Between a stator tooth's end face and the coil wound over it, a servo motor needs an insulating seat. Radii are from the motor's axis, heights from the end of the steel stack.

- Tooth: 6 mm wide, one of twelve, free between radii 22.4 and 32.9 mm.
- Coil: wire 1.05 mm over its enamel, wound under tension. It lies four layers high near the yoke and three near the bore.
- Slot liners: film that stands 2.4 mm above the stack on both sides of the tooth and holds the seat sideways.
- Keep wire more than 2 mm from iron, measured along the surfaces; the supply is of the 230 V class.
- Keep the bore free inside a radius of 21.5 mm.
- A flat plate rests on the seat near the yoke, 7.7 mm up. Its lugs, 6.2 mm wide, stand between neighbouring seats.
- Up to 130 °C, then potted in epoxy.
- Yearly need: 288,000.

At 288,000 a year, with thin walls, this is an injection moulding. Glass-filled PBT of grade V0 stays stiff under the wire and suits 130 °C.

A saddle 3.4 mm high lifts the first layer clear of the steel. It is as wide as the tooth, and its 1.2 mm corner radii spare the enamel. A pocket from below leaves walls of about 1.2 mm, so the saddle does not sink.

Two cheeks, 0.9 mm thick, hold the layers in. Three layers end at 3.4 + 3 x 1.05 = 6.55 mm, so the inner cheek is 7 mm high. Four end at 7.6 mm, so the outer one is 7.7 mm, which is also where the plate rests. The inner cheek starts at a radius of 21.5 mm and stays out of the bore. The outer one is 11 mm wide, which leaves room for the lugs.

The part in OpenSCAD (millimetres):

```openscad
// End insulator.

$fn = 96;

CORE_DRAFT = 2;
TOOTH_W = 6;
SHOE_R = 22.4;
YOKE_R = 32.9;
SADDLE_H = 3.4;
SADDLE_R = 1.2;
SADDLE_WALL = 1.2;
CHEEK_T = 0.9;
INNER_CHEEK = [9.6, 7];  // [wide, high]
OUTER_CHEEK = [11, 7.7];
CHEEK_DRAFT = 0.55;
CORE_R = 0.5;
eps = 0.01;


module saddle_outline() {
    side = TOOTH_W / 2;
    hull() {
        translate([-side, 0])
            square([TOOTH_W, SADDLE_H - SADDLE_R]);
        for (y = [-1, 1] * (side - SADDLE_R))
            translate([y, SADDLE_H - SADDLE_R])
                circle(SADDLE_R);
    }
}

module cheek(size) {
    wide = size[0];
    high = size[1];
    inset = high * tan(CHEEK_DRAFT);
    linear_extrude(height = high, scale = [1 - 2 * inset / CHEEK_T, 1 - 2 * inset / wide])
        square([CHEEK_T, wide], center = true);
}

// A drafted block with rounded corners, open at the bottom.
module core() {
    long = YOKE_R - SHOE_R - 0.4;
    wide = TOOTH_W - 2 * SADDLE_WALL;
    high = SADDLE_H - SADDLE_WALL;
    hull()
        for (x = [-1, 1] * (long / 2 - CORE_R), y = [-1, 1] * (wide / 2 - CORE_R))
            translate([x, y, -eps])
                cylinder(h = high + eps,
                         r1 = CORE_R + eps * tan(CORE_DRAFT),
                         r2 = CORE_R - high * tan(CORE_DRAFT));
}

// Lies on an end of one tooth, along +x, and is held between the ends of two liners: a cored saddle between two cheeks.
module end_insulator() {
    difference() {
        union() {
            translate([SHOE_R - 0.3, 0, 0])
                rotate([90, 0, 90])
                    linear_extrude(height = YOKE_R - SHOE_R + 0.6)
                        saddle_outline();
            translate([SHOE_R - CHEEK_T / 2, 0, 0])
                cheek(INNER_CHEEK);
            translate([YOKE_R + CHEEK_T / 2, 0, 0])
                cheek(OUTER_CHEEK);
        }
        translate([(SHOE_R + YOKE_R) / 2, 0, 0])
            core();
    }
}

end_insulator();
```
